This cover closes one end of an indoor robot vehicle; 40 are needed a year, and the tooling budget is small. Positions are from the vehicle's centreline, its middle and the floor. Seven M6 standoffs end in one plane 556 mm from the middle: four at height 156 (150 and 255 mm to each side) and three at height 60 (95 mm left, 95 and 255 mm right). At 460 mm from the middle it meets side covers that are 734 mm apart outside and slope inward from height 226 to 260. A laser scanner, 80 mm square, stands 327 mm to the right between heights 71 and 139, and must see across the whole end and along the right flank at height 92. The cover also carries a 148 x 108 mm display (two M4 screws from behind, 110 mm apart) that people read from above, a 22 mm stop button on top, a charge indicator and two light strips.

At 40 a year an injection mould of this size can't pay, so I vacuum-form ABS over one raised tool. The tray has about 0.30 m² of skin over an opening of 0.16 m², so the sheet thins to little more than half: I start from 6 mm for the 3 mm drawn, and the front stays thicker than roof and flanks. The shape is a shallow tray that leaves the tool in one direction: 3° of draft on roof, flanks and underside, 90 mm corners and 9 mm outer edges.

The display sits in a recess that leans back 22°, so it can be read from above, and the recess flares at its sides so that it releases too. The scanner gets a routed notch from height 66 to 152. A slit from 80 to 104 runs from the notch across the front.

Slit and notch meet, so on the right the skirt is cut off from the upper half. It hangs on its own three standoffs, and the upper part on the other four. The screw holes are 6.6 mm for the standoffs and 4.5 mm for the display. Stop button, display and lamps get plain drilled holes for their necks and leads.

CAD program (FreeCAD, mm):

```python
"""End cover."""

import math
import FreeCAD as App
import Part
from FreeCAD import Vector

SIDES = (1, -1)
CLEARANCE = {2.5: 2.9, 3: 3.4, 4: 4.5, 5: 5.5, 6: 6.6, 8: 9, 10: 11, 12: 13.5, 16: 17.5}


def pos(x, y, z=0):
    return App.Placement(Vector(x, y, z), App.Rotation())


def turn_x(angle):
    return App.Placement(Vector(), App.Rotation(Vector(1, 0, 0), angle))


def turn_y(angle):
    return App.Placement(Vector(), App.Rotation(Vector(0, 1, 0), angle))


def trim(shape, plane):
    """Cuts away what lies above the xy plane of a placement."""
    block = Part.makeBox(2000, 2000, 1000, Vector(-1000, -1000, 0))
    return shape.cut(block.transformed(plane.toMatrix()))


def window(x0, x1, z0, z1, corner, y0, y1):
    """A block along y with rounded corners."""
    box = Part.makeBox(x1 - x0, y1 - y0, z1 - z0, Vector(x0, y0, z0))
    middle = (y0 + y1) / 2
    return box.makeFillet(corner, [e for e in box.Edges if abs(e.CenterOfMass.y - middle) < 1e-6])


def plain(places, d, depth):
    """Tools for through holes that enter at each placement's origin and run against its z."""
    tool = Part.makeCylinder(d / 2, depth + 2, Vector(0, 0, -depth - 1))
    return [tool.transformed(at.toMatrix()) for at in places]


def clear(places, m, depth):
    return plain(places, CLEARANCE[m], depth)


TO_MINUS_Y = turn_x(90)
HALF_WIDTH, HALF_LENGTH, CORNER_R, SKIRT_Z, COVER_TOP = 367, 559, 90, 35, 260
SHOULDER_X, SHOULDER_Z = 318, 226           # the sloping band along each side
RETAINER_XS = (-95, 95)
SKIRT_FIX_Z = 60
END_STANDOFFS = [pos(x, -HALF_LENGTH, 156) * TO_MINUS_Y for x in (-255, -150, 150, 255)]
SKIRT_STANDOFFS = [pos(x, -HALF_LENGTH, SKIRT_FIX_Z) * TO_MINUS_Y for x in (*RETAINER_XS, 255)]
SCANNER_X = 327
SCANNER_TOP = 139
COVER_T, COVER_RIM, COVER_DRAFT, COVER_EDGE = 3, 460, 3, 9
RECESS_Z, RECESS_SLOPE, RECESS_HALF, RECESS_FLARE = 118, 22, 84, 35
RECESS = pos(0, -HALF_LENGTH, RECESS_Z) * turn_x(90 - RECESS_SLOPE)     # its floor: y runs up it, z out of it
SCAN_LOW = 80
SCAN_HIGH = 104
SCANNER_NOTCH = (SCANNER_X - 44, HALF_WIDTH + 20, SCANNER_TOP - 73, SCANNER_TOP + 13)
SCAN_SLIT = (-265, SCANNER_X - 24, SCAN_LOW, SCAN_HIGH)
COVER_ROOF = pos(0, -COVER_RIM, COVER_TOP) * turn_x(COVER_DRAFT)
STOP_AT, STATUS_AT = COVER_ROOF * pos(-284, -56), COVER_ROOF * pos(0, -16)
DISPLAY_AT = RECESS * pos(0, 82)
DISPLAY_SCREWS = [pos(x, 0) for x in (-55, 55)]
LIGHT_STRIPS = [pos(side * 205, -HALF_LENGTH, 122) * TO_MINUS_Y for side in SIDES]
END_COVER_HOLES = (clear(END_STANDOFFS + SKIRT_STANDOFFS, 6, COVER_T) + plain([STOP_AT], 22.5, COVER_T) + plain([STATUS_AT, *LIGHT_STRIPS], 6, COVER_T)
                   + plain([DISPLAY_AT], 20, COVER_T) + clear([DISPLAY_AT * at for at in DISPLAY_SCREWS], 4, COVER_T))


def end_cover_body(inset, rim=COVER_RIM):
    """The front cover as a solid, so far inside its skin."""
    draft = math.radians(COVER_DRAFT)
    lean, x, y = math.tan(draft), HALF_WIDTH - inset, HALF_LENGTH - inset
    at_rim, at_front = x + (COVER_RIM - rim) * lean, x - (y - COVER_RIM) * lean
    band = math.degrees(math.atan2(COVER_TOP - SHOULDER_Z, HALF_WIDTH - SHOULDER_X))

    scoop = Part.makeBox(600, 500, 150, Vector(-300, -250, -inset)).transformed(RECESS.toMatrix())
    for side in SIDES:
        scoop = trim(scoop, RECESS * pos(side * RECESS_HALF, 0) * turn_y(side * (90 + RECESS_FLARE)) * pos(0, 0, inset))

    # plan outline with its two rounded front corners
    r = CORNER_R - inset
    half = (math.pi / 2 + draft) / 2
    reach = r / math.tan(half)
    right = [Vector(at_rim, -rim, 0),
             Vector(at_front + reach * math.sin(draft), -y + reach * math.cos(draft), 0),
             Vector(at_front - reach + r * math.cos(half), -y + r - r * math.sin(half), 0),
             Vector(at_front - reach, -y, 0)]
    left = [Vector(-p.x, p.y, 0) for p in right]
    wire = Part.Wire([
        Part.LineSegment(left[0], left[1]).toShape(),
        Part.Arc(left[1], left[2], left[3]).toShape(),
        Part.LineSegment(left[3], right[3]).toShape(),
        Part.Arc(right[3], right[2], right[1]).toShape(),
        Part.LineSegment(right[1], right[0]).toShape(),
        Part.LineSegment(right[0], left[0]).toShape(),
    ])
    body = Part.Face(wire).extrude(Vector(0, 0, 300))

    limits = [COVER_ROOF, pos(0, -COVER_RIM, SKIRT_Z) * turn_x(180 - COVER_DRAFT)]
    limits += [pos(side * SHOULDER_X, -COVER_RIM, COVER_TOP) * turn_y(side * band) * turn_x(COVER_DRAFT) for side in SIDES]
    for limit in limits:
        body = trim(body, limit * pos(0, 0, -inset))

    # all edges but those of the open rim and the upright ones
    edges = [e for e in body.Edges
             if abs(e.CenterOfMass.y + rim) > 1e-6
             and abs(e.tangentAt((e.FirstParameter + e.LastParameter) / 2).z) < 0.999]
    return body.makeFillet(COVER_EDGE - inset, edges).cut(scoop)


def make_end_cover():
    cover = end_cover_body(0).cut(end_cover_body(COVER_T, COVER_RIM - 10))
    cover = cover.cut(window(*SCAN_SLIT, 8, -HALF_LENGTH - 1, -HALF_LENGTH + 20))
    cover = cover.cut(window(*SCANNER_NOTCH, 10, -HALF_LENGTH - 1, -COVER_RIM + 1))
    for hole in END_COVER_HOLES:
        cover = cover.cut(hole)
    return cover


result = make_end_cover()
Part.show(result)
```
